The cover plate of a small robot overhangs at the tail, and someone leaning on it would bend it. A soft stop is needed between it and the deck below, on each side.

- The deck's tail strip is 16 mm deep, from its rear edge to a window, and runs 117 mm out each side of the middle.
- The stop is centred 64 mm out.
- The cover's side edge slants across the stop: it is 83 mm out above the deck's rear edge and 95 mm out above the window's edge.
- The cover's underside is 8.5 mm above the deck. It must lie free on its own supports when unloaded.
- One stop may take 150 N, in short presses.
- The cover comes off often, so the stop stays on the deck.
- Two are needed a year.

At 8 mm thick the pad leaves 0.5 mm under the cover. The cover therefore sits on its own supports, and the pad works only when the tail is pressed down. Commercial sheet of this thickness can be 0.5 mm or more over, and the glue adds to it, which would use up the gap. Measure the sheet before it is cut, and take none over 8.3 mm.

Natural rubber sheet is cut flat by laser and glued to the deck, so two pads need no tooling.

The pad uses the full 16 mm of the strip. It is 84 mm wide at the tail edge and tapers to 32 mm at the window, with 1 mm corners. That gives about 930 mm², of which the cover reaches about 820 mm², so 150 N on one pad makes less than 0.2 MPa.

CAD program (OpenSCAD, mm):

```openscad
// Tail pad. A bump stop under the cover plate's tail.
// x = 0 is the deck's rear edge, y = 0 the pad's own middle, z = 0 the deck's top.

$fn = 96;

PAD_T = 8;
PAD_W = 16;
PAD_HALF = 42;
PAD_TIP = 16;
PAD_R = 1;

module rounded_outline(corners, radius) {
    offset(r = radius)
        offset(delta = -radius)
            polygon(corners);
}

// Corners of the left half, followed by their mirror images.
function both_halves(half) = [
    each half,
    for (i = [len(half) - 1 : -1 : 0]) [half[i].x, -half[i].y]
];

linear_extrude(height = PAD_T)
    rounded_outline(both_halves([[PAD_W, PAD_TIP], [0, PAD_HALF]]), PAD_R);
```
